The head of an indoor robot is bolted to the top of its mast, inside a hollow neck. Design the seat between mast and neck.

With the mast's axis as datum (x left, y rearward):

- Below is a 30 x 30 mm square steel tube, cut square.
- Above is the neck's flat end wall. Two M5 screws come down through it at (±26, 0).
- Leads climb outside the tube and enter the head through 16 mm holes in the neck at (0, ±25).
- The neck's inside radius here is about 36 mm.
- Someone pressing on the side of the head puts 100 N down at x = 120, which is 12 N m.
- Nothing below the seat can be reached once the neck is on.

200 a year.

A round plate fits the neck best: 68 mm across leaves 2 mm all round. It is 6 mm S235, laser-cut, welded on the tube's end and powder-coated with the mast. The two holes are tapped M5, because no nut could be held underneath.

The leads pass in two slots 16 mm wide, whose round ends are centred under the neck's holes. The slots are open to the rim, so a lead is laid in from the side and its plug needn't pass through the plate. They begin 17 mm from the centre, 2 mm clear of the tube.

If the head tips, it pulls at one screw and presses on the opposite rim, 60 mm away. The load is 120 - 34 = 86 mm beyond that rim, so the screw pulls 100 x 86 / 60 = 143 N and the rim takes 143 + 100 = 243 N. The rim is 19 mm beyond the tube, so the bending is 4.6 N m. The tube backs only 30 mm of the plate's width, and the slots free the plate on either side. Across those 30 mm it is about 26 MPa, a ninth of S235's yield strength.

The model, in build123d:

```python
"""Mast cap."""

import math
from build123d import *

HEAVY = 6
CAP_D, CAP_SCREWS, CAP_CABLES, CAP_CABLE_D = 68, ((-26, 0), (26, 0)), ((0, 25), (0, -25)), 16
STANDS = (Align.CENTER, Align.CENTER, Align.MIN)

with BuildPart() as cap:
    Cylinder(CAP_D / 2, HEAVY, align=STANDS)
    with Locations(CAP_SCREWS):
        Hole(2.5)
    with BuildSketch():
        with Locations([(x, math.copysign(CAP_D / 2, y)) for x, y in CAP_CABLES]):
            SlotOverall(CAP_D - 2 * CAP_CABLES[0][1] + CAP_CABLE_D, CAP_CABLE_D, 90)
    extrude(amount=HEAVY, mode=Mode.SUBTRACT)

result = cap.part
```
